A terminal box of about 2 kg hangs beside a turret's rear casing. Design what carries it, and protect the cable entries on its back.

Origin: the middle of the box's back; x toward the casing, z up.
- Box back: flat, 166 wide and 168 high, its corners cut off by 15.
- Casing pad: an upright face at x = 92, with three M8 threads 107 mm ahead of the box's back, at z = −60, −10 and 20.
- Lid screws, M5, pass through from behind at (±45, ±63). Two M4 threads hold the box at (−52, 25) and (52, −25).
- Standing out backward: cable glands at (−12, 52) and (24, 46), 22 mm long, 15 mm across flats; a socket at (0, −45), 19 mm across flats; two nuts, 8 mm across, at (±32, 0).

Someone will lean on it: allow 100 N at the far edge, 175 mm from the pad. Coolant splashes. 200 a year.

One sheet does it: a plate behind the box, a leg folded forward to the pad, and a rim folded back round the entries. Laser cutting and bending need no tooling of their own.

The leg decides the thickness. It is 102 high, and a 100 N push at the far edge bends it with 17.5 N·m. Across the three screw holes 75 is left, so in 4 mm sheet that is 6 × 17,500/(75 × 16) = 88 N/mm², far below S355's yield. It runs 11 past the screws.

The rim is 37 deep on three sides. It stiffens the plate and stands beyond the 22 long glands. Outside, it measures 164 by 164 from behind, and passes the box toward the casing, by 9, and at the two far corners, by 1.4, where the box's own are cut off.

Holes of 26 round the glands and 32 round the socket leave room for a spanner, and 10 holes clear the nuts. The box's M4 screws and the lid's M5 screws have plain clearance holes. Paint keeps off the coolant.

The model, in OpenSCAD:

```openscad
// Box arm. Origin: the middle of the terminal box's back; x toward the casing, y down, z backward.
// BOX_X, BOX_Y, ARM_LEFT, PAD_X and PAD_Y are places in the turret, x from its axis and y backward; ARM_SCREWS are heights, upward.

$fn = 96;
eps = 0.01;

CLEAR = [[3, 3.4], [4, 4.5], [5, 5.5], [6, 6.6], [8, 9], [10, 11]];
BOX_X = -234;
BOX_Y = 570;
BOX_DEEP = 43;
ARM_LEFT = -306;
ARM_HALF = 82;
ARM_DEEP = 37;
ARM_SHEET = 4;
PAD_X = -142;
PAD_Y = 506;
ARM_SCREWS = [-60, -10, 20];
// from the box's middle
BOX_SCREWS = [[-52, -25], [52, 25]];
BOX_GLANDS = [[-12, -52], [24, -46]];
BOX_SOCKET = [0, 45];
BOX_LID_SCREW = [45, 63];
GLAND_ROOM = 26;
SOCKET_ROOM = 32;
CLINCH_ROOM = 10;
RAIL_L = 80;

function corners(x, y) = [[x, y], [-x, y], [-x, -y], [x, -y]];

RAIL_SCREWS = [[-RAIL_L / 2 + 8, 0], [RAIL_L / 2 - 8, 0]];
BOX_LID_SCREWS = corners(BOX_LID_SCREW[0], BOX_LID_SCREW[1]);

// Holes that go down from z = 0.
module bore(places, d, depth) {
    for (at = places)
        translate([at[0], at[1], -depth - eps])
            cylinder(d = d, h = depth + 2 * eps);
}

// Folds a flange, radius t, from the edge a to b of a sheet that lies on z = 0 to its left; lap lengthens its flat to close a corner.
module flange(a, b, height, t, up = 1, lap = 0) {
    along = b - a;
    length = norm(along);
    translate([a[0], a[1], up > 0 ? 0 : t])
        rotate([0, 0, atan2(along[1], along[0])])
            mirror([0, 0, up > 0 ? 0 : 1]) {
                // bend
                translate([length, 0, 0])
                    rotate([90, 0, -90])
                        linear_extrude(length)
                            intersection() {
                                translate([0, 2 * t])
                                    difference() {
                                        circle(2 * t);
                                        circle(t);
                                    }
                                square(2 * t);
                            }
                // flat
                translate([-lap, -2 * t, 2 * t])
                    cube([length + 2 * lap, t, height - 2 * t]);
            }
}

t = ARM_SHEET;
left = ARM_LEFT - BOX_X + 2 * t;
right = PAD_X - BOX_X - 2 * t;
half = ARM_HALF - 2 * t;
reach = BOX_Y + BOX_DEEP - PAD_Y;

module arm() {
    difference() {
        union() {
            translate([left, -half, 0])
                cube([right - left, 2 * half, t]);
            flange([left, -half], [right, -half], ARM_DEEP, t, lap = 2 * t);
            flange([right, half], [left, half], ARM_DEEP, t, lap = 2 * t);
            flange([left, half], [left, -half], ARM_DEEP, t, lap = t - 0.4);
            // leg to the casing
            flange([right, -ARM_SCREWS[2] - 12], [right, -ARM_SCREWS[0] + 10], reach + 11 + t, t, -1);
        }
        translate([PAD_X - BOX_X, 0, -reach])
            rotate([0, 90, 0])
                bore([for (z = ARM_SCREWS) [0, -z]], lookup(8, CLEAR), t);
        translate([0, 0, t]) {
            bore(BOX_LID_SCREWS, lookup(5, CLEAR), t);
            bore(BOX_SCREWS, lookup(4, CLEAR), t);
            bore(RAIL_SCREWS, CLINCH_ROOM, t);
            bore(BOX_GLANDS, GLAND_ROOM, t);
            bore([BOX_SOCKET], SOCKET_ROOM, t);
        }
    }
}

arm();
```
